- Body of a small finder telescope, 500 a year, for dry rooms.
- Datum: its front end. A lens 24 mm across rests there on its flat face and needs a clear 21 mm. A rim with a 25 x 0.5 mm thread screws over the first 6.7 mm and clamps it.
- The lens forms its image about 123 mm behind the datum.
- A collar with a 23.5 x 0.5 mm thread, 6 mm long, screws into the rear end.
- A drawtube with a 22.7 mm lip slides inside. Pushed home, its cross-hair lies 17.8 mm inside the rear end. It draws out 38 mm, and the view should be sharp with travel left both ways.
- Six M3 screws, three each at 56.5 and 104.5 mm, hold and aim the tube in rings of 26 mm bore. They are only nipped up.
- No bright reflections inside.

Threads and rings point to 25 mm stock tube with a 1 mm wall, in drawn C260. The 23 mm bore lets the drawtube's lip slide and leaves a 0.5 mm ledge all round under the lens, outside its clear opening.

The length follows from the focus. At 128.5 mm the cross-hair meets the image with the drawtube about 12 mm out (123 + 17.8 - 128.5). That leaves 12 mm inwards and 26 mm outwards for different eyes and nearer objects.

The front thread is 7.5 mm long, so the rim tightens on the glass before it runs out of thread. The rear thread is 7 mm, with a short run-out behind it for the tool. Under the threads the wall is about 0.7 mm, which is why the pitch has to be fine.

The bore is chemically blackened. Paint would rub off under the sliding lip. The outside is polished and lacquered.

The part in CadQuery (millimetres):

```python
"""Finder tube. z runs forward along its axis; the front end, the brief's datum, lies at z = -42.5."""

import cadquery as cq

RUN_OUT = 0.8
EASE = 0.3
SMALL_D = 25
SMALL_THREAD = 23.5
SMALL_TAP = 7
FINDER_REAR = -171
FINDER_FRONT = -42.5
FINDER_BORE = 23


def small_tube(inside, rear, front):
    return (
        cq.Workplane("XY", origin=(0, 0, rear))
        .circle(SMALL_D / 2)
        .extrude(front - rear)
        .faces(">Z")
        .chamfer(EASE)
        .faces(">Z")
        .workplane()
        .hole(inside)
        .faces("<Z")
        .workplane()
        .hole(SMALL_THREAD, SMALL_TAP + 2 * RUN_OUT)
    )


result = small_tube(FINDER_BORE, FINDER_REAR, FINDER_FRONT)
```
